The two arms of a fold-up seat on a child's walking frame are 20 mm steel tubes that meet end to end on one line, 8 mm apart, and this piece joins them and carries the seat's flat slide plate. From the middle of the gap, each tube has 6.1 mm cross holes at 20 and 55 mm, which match holes in the plate; the plate's back face must lie 34 mm ahead of the tubes' axis. A 40 kg child bends the joint with 28 N m across the gap and tries to turn the plate round the tubes with 53 N m. Sixty a year are needed.

Two loose tube ends have to become one stiff bar. A block 140 mm long reaches 15 mm past the outer holes on each side, and both tubes lie in one straight channel.

The channel is 20.1 mm wide and 12 mm deep, so its walls reach 2 mm past the tubes' middle and keep them in line. Ahead of it, 24 mm of solid metal puts the plate's face at the required 34 mm. That solid part alone, 36 by 24 mm, carries the 28 N m across the gap with 8 MPa.

Round tubes would turn in the channel under 53 N m, so four M6 screws pass through plate, block and tubes, and resist the turning.

It is milled from 6061-T6 bar. The channel and the four 6.1 mm holes come from one side in one set-up, so they line up with the tubes' holes; the plate's face is cut in a second.

CAD program (build123d, mm):

```python
"""Seat clamp. Joins the two arms, which lie in its channel.

x runs along the tubes from the middle of the gap. z runs backward from the plate's face, and the tubes' axis is at z = 34."""

from build123d import *

LEFT, RIGHT = 1, -1
HAND = {LEFT: "left", RIGHT: "right"}
SEAT_Y = -28
SEAT_BAR_Z = 275
SEAT_TUBE = (20, 4)
SEAT_BOLT_X = (20, 55)
CLAMP_HALF = 70
CLAMP_H = 36
SLIDE_BACK = -62
Z = Vector(0, 0, 1)
CUT = Mode.SUBTRACT


def pin(start, way, d, length):
    return Solid.make_cylinder(d / 2, length, Plane(Vector(start), z_dir=way))


def block(x0, x1, y0, y1, z0, z1):
    return Solid.make_box(x1 - x0, y1 - y0, z1 - z0, Plane((x0, y0, z0)))


SEAT_BOLTS = [(side * x, SEAT_BAR_Z) for side in HAND for x in SEAT_BOLT_X]


def through(points, d):
    return [pin((x, y, -60), Z, d, 120) for x, y in points]


with BuildPart() as clamp:
    add(block(-CLAMP_HALF, CLAMP_HALF, -CLAMP_H / 2, CLAMP_H / 2, 0, SEAT_Y + 2 - SLIDE_BACK))
    add(block(-CLAMP_HALF, CLAMP_HALF, -SEAT_TUBE[0] / 2 - 0.05, SEAT_TUBE[0] / 2 + 0.05, SEAT_Y - SEAT_TUBE[0] / 2 - SLIDE_BACK, 50), mode=CUT)
    add(through([(x, 0) for x, z in SEAT_BOLTS], 6.1), mode=CUT)

result = clamp.part
```
